Lab staff take the head off a pump for cleaning, by hand. Two screws hold it, so we need 6,000 a year.

Measured back from the head's front face, the screw passes through clearance holes, 4.3 mm at the narrowest, and engages an M4 threaded insert that lies from 51 to 57 mm deep. The screw's axis is 14 mm from the head's side edge, and fingers need to get round it. Nothing limits it forwards within 20 mm.

Fingers give 0.3 to 0.5 N m. Some users will overtighten, so an ordinary screwdriver must be able to free it. It gets wet with water, buffer and 70% ethanol.

The insert's far end fixes the length: a 57 mm shank, 4 mm across, just reaches it and, less the chamfer at its tip, uses 5.5 of the 6 mm of thread. At 0.5 N m the pull is about 0.5 / (0.2 × 0.004) = 625 N, or 71 MPa on the thread's stress area of 8.8 mm², so M4 is ample.

The head is 11 mm across and 11 mm high. That is tall enough for finger and thumb, and leaves 8.5 mm to the edge of the pump head. Its rims are chamfered 0.8 mm for the fingers, and the shank's tip 0.5 mm so that it finds the insert at the bottom of a deep hole. A slot 1.5 mm wide and 2.5 mm deep takes the screwdriver.

A smooth side would slip in wet fingers. A pinch of 60 N at a friction of 0.3 gives only 0.3 × 60 × 0.011 = 0.2 N m, short of the 0.3 N m at least that the brief counts on. So the side has a straight knurl of 0.8 mm pitch between the two chamfers: 43 grooves, 0.3 mm deep, with the head still 11 mm across their crests. The grooves' flanks lean at 45°, and skin pressed against them holds as if at a friction of (1 + 0.3) / (1 - 0.3) = 1.86. With only a third of the pinch on the flanks and the rest on the crests, the fingers get (1.86 + 2 × 0.3) / 3 × 60 × 0.011 = 0.54 N m.

Head and shank are turned from one bar, so there is no joint to work loose or hold liquid. Free-cutting 303 stainless stands the wiping. The shank is fourteen times as long as it is thick, so it needs a tailstock while it is cut.

The part in CadQuery (millimetres):

```python
"""Thumbscrew."""

import cadquery as cq

THUMB_D = 11
THUMB_H = 11
THUMB_SLOT = (1.5, 2.5)
THUMB_KNURL = (43, 0.3)  # grooves, 0.8 mm apart, and their depth
THUMB_L = 57

screw = (
    cq.Workplane("XY")
    .circle(THUMB_D / 2)
    .extrude(THUMB_H)
    .edges("%CIRCLE")
    .chamfer(0.8)
    .faces("<Z")
    .workplane()
    .circle(2)
    .extrude(THUMB_L)
    .faces("<Z")
    .edges()
    .chamfer(0.5)
    .faces(">Z")
    .workplane()
    .rect(THUMB_D, THUMB_SLOT[0])
    .cutBlind(-THUMB_SLOT[1])
    .polarArray(THUMB_D / 2, 90, 360, THUMB_KNURL[0])
    .polygon(4, 2 * THUMB_KNURL[1])
    .cutBlind(-THUMB_H)
)

result = screw
```
